The stem of a hand-operated globe valve turns the wheel's torque into thrust on a disc. Heights are from the stem's foot, valve shut; the stem rises 14.5 mm to open.

- Disc: 16 mm socket with a flat floor. The disc must rock and swivel. Two 3 mm cross pins, 13.6 mm apart, centred at height 7, lift it.
- Bonnet: 18.5 mm guide, with a 90° cone 21.5 mm across at height 40 that must stop the stem when open.
- Packing: 18 mm bore, heights 49 to 69, fitted after the stem.
- Fixed nut: Tr18 x 4, right hand, heights 123.5 to 146.5.
- Handwheel: hub 14 thick from height 172.5, 10 mm square hole, held by an M8 nut and a 1.6 mm washer.
- Worst case 24 N m and 14 kN, push or pull.
- Water, or steam to 175 °C.
- 5,000 a year.

Wet packing and 14 kN call for a strong stainless steel. The stem is turned from 13% chromium bar, bought quenched and tempered, and its square is milled last.

The foot is 15.7 mm across and crowned to R30, so the disc can rock on it. A groove 4 mm wide, with a 10 mm core, takes the pins with 0.5 mm of play above and below. That core is the weakest section in thrust: 14 kN gives 178 MPa.

A 22 mm collar with a 45° shoulder meets the bonnet's cone after 14.5 mm. Above it the shank is smooth from 27.3 to 93.7 mm, so only smooth stem passes the packing over the whole stroke. The thread runs from 102 to 167.5 and fills the nut at both ends of travel.

The wheel's square is 9.9 mm across, where 24 N m gives about 120 MPa of shear. It is 13 mm long, 1 less than the hub, so the nut clamps the wheel.

CAD program (CadQuery, mm):

```python
"""Stem."""

from math import radians, sqrt, tan
import cadquery as cq

EDGE = 1
RECESS_Z = 56.3
GASKET_T = 1.5
GASKET_SQUEEZE = 0.3
RING_Z = 2
RING_H = 8.5
BONNET_Z = RECESS_Z + GASKET_T - GASKET_SQUEEZE
GUIDE_D = 18.5
BACK_SEAT = 1.5
SOCKET_Z = 7
PIN_D = 3
PIN_Z = 14
DISC_Z = RING_Z + RING_H
STROKE, STEM_D, PITCH, CREST_GAP, FLANK, BACKLASH = 14.5, 18, 4, 0.25, 15, 0.1
STEM_Z, ROOT_D = DISC_Z + SOCKET_Z, STEM_D - PITCH - 2 * CREST_GAP
FOOT_D, CROWN_R, GROOVE_D, GROOVE_W, LIFT_PLAY, COLLAR_D, COLLAR_T, RELIEF_W = 15.7, 30, 10, 4, 0.5, 22, 4, 6
GROOVE_Z = PIN_Z - SOCKET_Z - PIN_D / 2 - LIFT_PLAY
COLLAR_Z = BONNET_Z - STROKE - STEM_Z - (COLLAR_D - GUIDE_D) / 2 + BACK_SEAT
THREAD_Z, THREAD_TOP, NECK_D, NECK_FLATS, NECK_L = 102, 167.5, 13, 11.5, 5
WHEEL_SEAT = THREAD_TOP + NECK_L
SQUARE, SQUARE_PLAY, SQUARE_L = 10, 0.1, 13  # parallel, to suit a broached hub
TIP_D = 8
TIP_L = 14
TIP_RELIEF = 2
STEM_L = WHEEL_SEAT + SQUARE_L + TIP_L


def slope(degrees):
    return tan(radians(degrees))


def thread_turns(inner, outer, depths, start, turns):
    """Turns of a right-hand trapezoidal groove that passes +X at z = start; depths: of its two ends under the pitch line."""
    a, b = (PITCH / 4 + BACKLASH / 2 - depth * slope(FLANK) for depth in depths)
    turn = (
        cq.Workplane("XZ")
        .polyline([(inner, -a), (outer, -b), (outer, b), (inner, a)])
        .close()
        .sweep(cq.Wire.makeHelix(PITCH, PITCH, inner), isFrenet=True)
        .val()
    )
    return [turn.moved(cq.Location((0, 0, start + k * PITCH))) for k in range(turns)]


def crown_rise(radius):
    """Height of the crowned foot's face at a radius."""
    return CROWN_R - sqrt(CROWN_R ** 2 - radius ** 2)


def stem_outline():
    """Radius and z along the stem, from the rim of its crowned foot up: groove, back-seat collar, sealing length, thread, neck, nut thread."""
    foot, collar, shank, root, neck, tip = (d / 2 for d in (FOOT_D, COLLAR_D, STEM_D, ROOT_D, NECK_D, TIP_D))
    relief, shoulder, run = THREAD_Z - RELIEF_W, WHEEL_SEAT + SQUARE_L, shank - root
    rise = crown_rise(foot - EDGE)
    return [(foot - EDGE, rise), (foot, rise + EDGE), (foot, GROOVE_Z), (GROOVE_D / 2, GROOVE_Z), (GROOVE_D / 2, GROOVE_Z + GROOVE_W), (foot, GROOVE_Z + GROOVE_W),
            (foot, COLLAR_Z - COLLAR_T), (collar, COLLAR_Z - COLLAR_T), (collar, COLLAR_Z), (shank, COLLAR_Z + collar - shank),
            (shank, relief - run), (root, relief), (root, THREAD_Z), (shank, THREAD_Z + run), (shank, THREAD_TOP - shank + neck), (neck, THREAD_TOP),
            (neck, shoulder), (tip - EDGE, shoulder), (tip - EDGE, shoulder + TIP_RELIEF), (tip, shoulder + TIP_RELIEF + EDGE), (tip, STEM_L - EDGE), (tip - EDGE, STEM_L)]


outline = stem_outline()
middle = outline[0][0] / 2
stem = (
    cq.Workplane("XZ")
    .moveTo(0, 0)
    .threePointArc((middle, crown_rise(middle)), outline[0])
    .polyline(outline[1:] + [(0, STEM_L)], includeCurrent=True)
    .close()
    .revolve(360, (0, 0), (0, 1))
)

depth = PITCH / 4 + CREST_GAP
for turn in thread_turns(ROOT_D / 2, ROOT_D / 2 + 2 * depth, (depth, -depth), THREAD_Z - PITCH / 2, round((THREAD_TOP - THREAD_Z) / PITCH) + 2):
    stem = stem.cut(turn)

for flats, z in (NECK_FLATS, THREAD_TOP), (SQUARE - SQUARE_PLAY, WHEEL_SEAT):
    stem = stem.cut(
        cq.Workplane("XY", origin=(0, 0, z))
        .circle(STEM_D)
        .rect(flats, flats)
        .extrude(STEM_L - z)
    )

result = stem
```
